We need a stiffener for the side rails of a generator skid. The rail is open on its outer side, and load on its flanges tries to fold them toward each other. This part ties them to the web near the middle of the rail's length.

Take the web's outer face and the floor as datum. The bottom flange's upper face is 6 mm high and runs 95 mm outward; the bend at the web has an inside radius of 8 mm. The cap's underside is 195 mm high. Its outer lip has its inner face 95 mm out, hangs down to 175 mm, and meets the cap in a 6.5 mm inside radius.

The set weighs 2,200 kg and stands on two rails with three stiffeners each. It stands in plant rooms and is dragged over sills, where nearly all its weight can rest on the middle pair, so count on 10.8 kN at one of them. Two go into each set: 600 a year.

A flat plate across the open rail holds both flanges at right angles to the web. It is laser-cut from 6 mm S235 and welded in along the web, the flange and the cap.

The outline follows the rail's inside, from the web to the lip 95 mm out and from 6 to 195 mm height. Two corners are cut off so that the plate seats on the flats: 10 mm at the lower bend, which has a radius of 8 mm, and 8 mm at the cap's bend of 6.5 mm. The foot ends 65 mm from the web, and the outer edge slants from there to full width at 125 mm height.

Strength is no issue. With 10.8 kN at the foot's outer end, the moment at the web is 10.8 x 65 = 702 N m. On an edge 179 mm high and 6 mm thick that is about 22 MPa.

CAD program (OpenSCAD, mm):

```openscad
// Gusset.

$fn = 96;

SKID_W = 1250;
SKID_H = 200;
RAIL_T = 6;
RAIL_Y = 525;
CAP_T = 5;
GUSSET_T = 6;

top = SKID_H - CAP_T;
out = RAIL_Y + CAP_T - SKID_W / 2;

// Extrudes a section drawn in (y, z).
module along_x(x0, x1) {
    translate([x0, 0, 0])
        rotate([90, 0, 90])
            linear_extrude(height = x1 - x0)
                children();
}

// Plate between a rail's flanges.
module gusset() {
    along_x(-GUSSET_T / 2, GUSSET_T / 2)
        polygon([
            [0, 16],
            [-10, RAIL_T],
            [-65, RAIL_T],
            [out, 125],
            [out, top - 8],
            [out + 8, top],
            [0, top]
        ]);
}

gusset();
```
